This is the turning output of a robot joint reducer, and depths here run down from its output face. A driven link bolts to that face with twelve M12 screws, nine on a 140 mm circle in threes 16° apart and three on a 102 mm circle, all grouped midway between three cranks, and centres on 184 h7 or 80 H7; a seal runs on 184 mm from 15.5 to 23.5 mm, a 150 mm bore bearing ring, 15 mm wide, has its back at 23.4 mm, and three 47 × 12 mm bearing cups on a 93.75 mm circle have their backs at 25.25 mm, below 65 mm gears lying from 8.5 to 15.5 mm. It must join rigidly to a second bearing plate at 70.5 mm, past two discs that orbit by 1.5 mm and have 44 mm bores round the cranks, and let a 33.75 mm pinion through the middle. Loads are 2,695 Nm of torque, 2,940 Nm of tilt and 10.8 kN of thrust; yearly need, 3,000.

The second plate carries half the torque, so the link between the plates matters most. Three posts, 32 mm long, are cast in one with the carrier, which saves a joint at their roots. They stand midway between the cranks, where the discs have metal to spare. Ductile iron, sand cast, gives this shape with little to cut away.

Each post is a rounded triangle. Its 10 mm corner radius leaves 5 mm of iron round an M10 thread in each outer corner, and a 10 mm locating pin sits in the inner one. One pin stands 3 mm further out, so the plates join only one way.

The gears lie in 80 mm pockets, 17 mm deep, with 21.5 mm of plate below for the cups and their circlip grooves. Below their rim chamfers, the pockets pass 2.75 mm from the M12 threads. Cup and bearing seats are finished with the second plate screwed on, so both ends line up.

CAD program (CadQuery, mm):

```python
"""Output carrier."""

import math
import cadquery as cq

MODULE = 1.25
GEAR_TEETH = 50
PINION_TEETH = 25
CRANKS = 3
CRANK_R = MODULE * (GEAR_TEETH + PINION_TEETH) / 2
FACE_Z = 92  # output face; the driven link is bolted to it on liquid gasket
MID_Z = 37.5  # between the discs
DISC_W, DISC_GAP = 10, 2  # a raised ring on each disc bridges half of the gap
DISC_PLAY = 0.1  # between each disc and its main bearing
LAND_HALF = DISC_GAP / 2 + DISC_W + DISC_PLAY  # half the width of the pin ring
PLATE_HALF = 16  # half the room between carrier and retaining flange
EDGE, LEAD = 0.5, 1  # broken edges, lead-in chamfers
RELIEF_W, RELIEF_DEEP = 1.2, 0.4  # grinding reliefs
PRESS = 0.02  # interference of a bearing ring on its ground seat
DRILL_POINT = 140
MAIN_BORE = 150
MAIN_W = 20
MAIN_HALF = LAND_HALF + MAIN_W
INNER_SEAT_D = MAIN_BORE + PRESS
TAPER_OD = 47
TAPER_T = 15.25
CUP_SEAT_D = TAPER_OD - PRESS  # N6: a cup moves under about 2 kN
ECCENTRIC_W = 12
BORE_CLIP_T, BORE_CLIP_GROOVE_D, BORE_CLIP_SLOT = 1.75, 49.5, 1.85
SEAL_BORE = 184
POCKET_D, POCKET_Z, POCKET_CHAMFER = 80, 75, 1.5
REGISTER_D, REGISTER_Z = 80, 89  # H7 register for the driven link
RECESS_D = 70  # blunts the tips between the pockets
CENTRE_BORE = 40
OUTPUT_D = 12
OUTPUT_DEEP, OUTPUT_DRILL, OUTPUT_DRILLED = 18, 10.2, 21
OUTPUT_OUTER_R, OUTPUT_INNER_R, OUTPUT_SPREAD = 70, 51, 16
MOUTH = 0.4  # countersink of tapped and reamed holes
POST_Z = MID_Z - PLATE_HALF  # the posts' ends, on which the retaining flange seats
POST_ANGLE = 180 / CRANKS  # the posts stand midway between the cranks
POST_INNER_R, POST_OUTER_R, POST_SPREAD, POST_CORNER = 42, 56, 16.5, 10  # centres and radius of a post's corners
SCREW_D = 10
SCREW_PITCH = 1.5
SCREW_TAPPED, SCREW_DRILLED = 23, 28
DOWEL_HOLE, DOWEL_PILOT, DOWEL_REAMED, DOWEL_DRILLED = 10, 9.8, 14, 15  # a light press; the pin stops on the flat floor
DOWEL_OFFSET = 3  # one pin stands further out, so that the halves go together only as they were bored
WASHER_T = 2
CONE_HALF = ECCENTRIC_W + WASHER_T
CUP_HALF = CONE_HALF + TAPER_T
UPPER_GROOVE_Z = MID_Z + CUP_HALF + BORE_CLIP_T  # the grooves' outer walls, which bear the circlips


def polar(radius, angle):
    return radius * math.cos(math.radians(angle)), radius * math.sin(math.radians(angle))


def ring_of(radius, count, start=0):
    return [polar(radius, start + 360 * k / count) for k in range(count)]


CRANK_PLACES = ring_of(CRANK_R, CRANKS)
OUTPUT_PLACES = [*(p for side in (-1, 0, 1) for p in ring_of(OUTPUT_OUTER_R, CRANKS, POST_ANGLE + side * OUTPUT_SPREAD)), *ring_of(OUTPUT_INNER_R, CRANKS, POST_ANGLE)]
SCREW_PLACES = [p for side in (-1, 1) for p in ring_of(POST_OUTER_R, CRANKS, POST_ANGLE + side * POST_SPREAD)]
DOWEL_PLACES = [polar(POST_INNER_R + out, POST_ANGLE + 360 * k / CRANKS) for k, out in enumerate((0, DOWEL_OFFSET, 0))]


def point_length(d, angle=DRILL_POINT):
    return d / 2 / math.tan(math.radians(angle / 2))


def turned(*corners):
    """A body of revolution about z, from the (radius, height) corners of its half section."""
    return cq.Workplane("XZ").polyline(corners).close().revolve(360, (0, 0, 0), (0, 1, 0))


def blind_hole(d, deep, pilot, drilled, point=DRILL_POINT, edge=MOUTH):
    """The room of a countersunk hole, tapped or reamed to d, with its pilot and drill point; it runs down from z = 0."""
    return turned((0, 0), (d / 2 + edge, 0), (d / 2, -edge), (d / 2, -deep), (pilot / 2, -deep), (pilot / 2, -drilled), (0, -drilled - point_length(pilot, point)))


def post_corners():
    return polar(POST_INNER_R, POST_ANGLE), polar(POST_OUTER_R, POST_ANGLE - POST_SPREAD), polar(POST_OUTER_R, POST_ANGLE + POST_SPREAD)


def post_outline(corner):
    """One post: a triangle with an arched back and corners of that radius."""
    inner, right, left = post_corners()
    return (
        cq.Workplane("XY", origin=(0, 0, POST_Z))
        .moveTo(*left)
        .lineTo(*inner)
        .lineTo(*right)
        .threePointArc(polar(POST_OUTER_R, POST_ANGLE), left)
        .close()
        .offset2D(corner)
    )


def crank_seat(length, wall):
    """The room of a cup's bore; it runs up from the plate's inner face at z = 0, and its circlip groove ends at wall."""
    groove = wall - BORE_CLIP_SLOT
    r, deep = CUP_SEAT_D / 2, BORE_CLIP_GROOVE_D / 2
    return turned((0, 0), (r + EDGE, 0), (r, EDGE), (r, groove), (deep, groove), (deep, groove + BORE_CLIP_SLOT), (r, groove + BORE_CLIP_SLOT),
                  (r, length - EDGE), (r + EDGE, length), (0, length))


under, shoulder = MID_Z + PLATE_HALF, MID_Z + MAIN_HALF
bore, seat, land = CENTRE_BORE / 2, INNER_SEAT_D / 2, SEAL_BORE / 2
plate = turned((bore, under), (seat - LEAD, under), (seat, under + LEAD), (seat, shoulder - RELIEF_W), (seat - RELIEF_DEEP, shoulder - RELIEF_W), (seat - RELIEF_DEEP, shoulder),
               (land - EDGE, shoulder), (land, shoulder + EDGE), (land, FACE_Z - EDGE), (land - EDGE, FACE_Z),
               (REGISTER_D / 2 + EDGE, FACE_Z), (REGISTER_D / 2, FACE_Z - EDGE), (REGISTER_D / 2, REGISTER_Z), (RECESS_D / 2, REGISTER_Z), (RECESS_D / 2, POCKET_Z),
               (bore + LEAD, POCKET_Z), (bore, POCKET_Z - LEAD))
pocket = turned((0, POCKET_Z), (POCKET_D / 2, POCKET_Z), (POCKET_D / 2, FACE_Z - POCKET_CHAMFER), (POCKET_D / 2 + POCKET_CHAMFER, FACE_Z), (0, FACE_Z))
post, cup_seat = post_outline(POST_CORNER).extrude(under - POST_Z), crank_seat(POCKET_Z - under, UPPER_GROOVE_Z - under)
output_hole = blind_hole(OUTPUT_D, OUTPUT_DEEP, OUTPUT_DRILL, OUTPUT_DRILLED)
screw_hole = blind_hole(SCREW_D, SCREW_TAPPED, SCREW_D - SCREW_PITCH, SCREW_DRILLED).rotate((0, 0, 0), (1, 0, 0), 180)
dowel_hole = blind_hole(DOWEL_HOLE, DOWEL_REAMED, DOWEL_PILOT, DOWEL_DRILLED, point=180).rotate((0, 0, 0), (1, 0, 0), 180)

carrier = plate
for k in range(CRANKS):
    carrier = carrier.union(post.rotate((0, 0, 0), (0, 0, 1), 360 * k / CRANKS))
for x, y in CRANK_PLACES:
    carrier = carrier.cut(pocket.translate((x, y, 0)))
for x, y in CRANK_PLACES:
    carrier = carrier.cut(cup_seat.translate((x, y, under)))
for x, y in OUTPUT_PLACES:
    carrier = carrier.cut(output_hole.translate((x, y, FACE_Z)))
for x, y in SCREW_PLACES:
    carrier = carrier.cut(screw_hole.translate((x, y, POST_Z)))
for x, y in DOWEL_PLACES:
    carrier = carrier.cut(dowel_hole.translate((x, y, POST_Z)))

result = carrier
```
